A hydrazine tank is made of two domes, and this ring joins them at the waist and carries the tank. Centred on the tank's axis, each dome ends in a rim 377 mm inside and 383 mm outside, which meets one face of the ring. A metal diaphragm with a rim 372 mm outside is sealed into the ring's bore. Below, the ring rests on a support flange that reaches inward to 400 mm diameter and has eight M5 threads on a 420 mm circle, the first at 22.5 degrees. A cable passes 233 mm from the axis. The tank holds 22 bar and weighs 29 kg full; launch brings 9.4 g along its axis and 3 g across. Everything must be leak-tight and safe with hydrazine. We need eight a year.

The ring has to weld to the domes and the diaphragm and still offer a bolted flange, so it takes the propellant-safe metal that also welds well: titanium grade 2. It is a flat ring, cut by laser in argon from 6 mm plate, with no machining.

- **Bore 372 mm.** It fits the diaphragm's rim and leaves a ledge 2.5 mm wide inside each dome for the weld.
- **Outside 440 mm.** This leaves 7 mm of metal beyond the screw holes and 13 mm to the cable.
- **Eight 5.5 mm holes on 420 mm.** An M5 head stays 14 mm clear of the dome, so the screws lie outside the welds.

Pressure pulls the domes apart with 2.2 × π × 188.5² = 246 kN, which passes straight through the ring from weld to weld. The screws see at most the tank's weight: 29 × 9.4 × 9.81 = 2.7 kN, or 0.33 kN each, and about 0.1 kN each across.

The part in OpenSCAD (millimetres):

```openscad
// Girth ring. The halves are welded to its faces; its screws lie outside the welds.

$fn = 360;

CLEAR = 5.5;  // M5

function circle_of(radius, count, start = 0, centre = [0, 0]) =
    [for (k = [0 : count - 1])
        let (t = start + k * 360 / count)
        centre + radius * [cos(t), sin(t)]];

TANK_SCREWS = circle_of(210, 8, 22.5);
GIRTH_D = 440;
GIRTH_BORE = 372;
GIRTH_T = 6;

linear_extrude(GIRTH_T)
    difference() {
        circle(d = GIRTH_D);
        circle(d = GIRTH_BORE);
        for (spot = TANK_SCREWS)
            translate(spot)
                circle(d = CLEAR);
    }
```
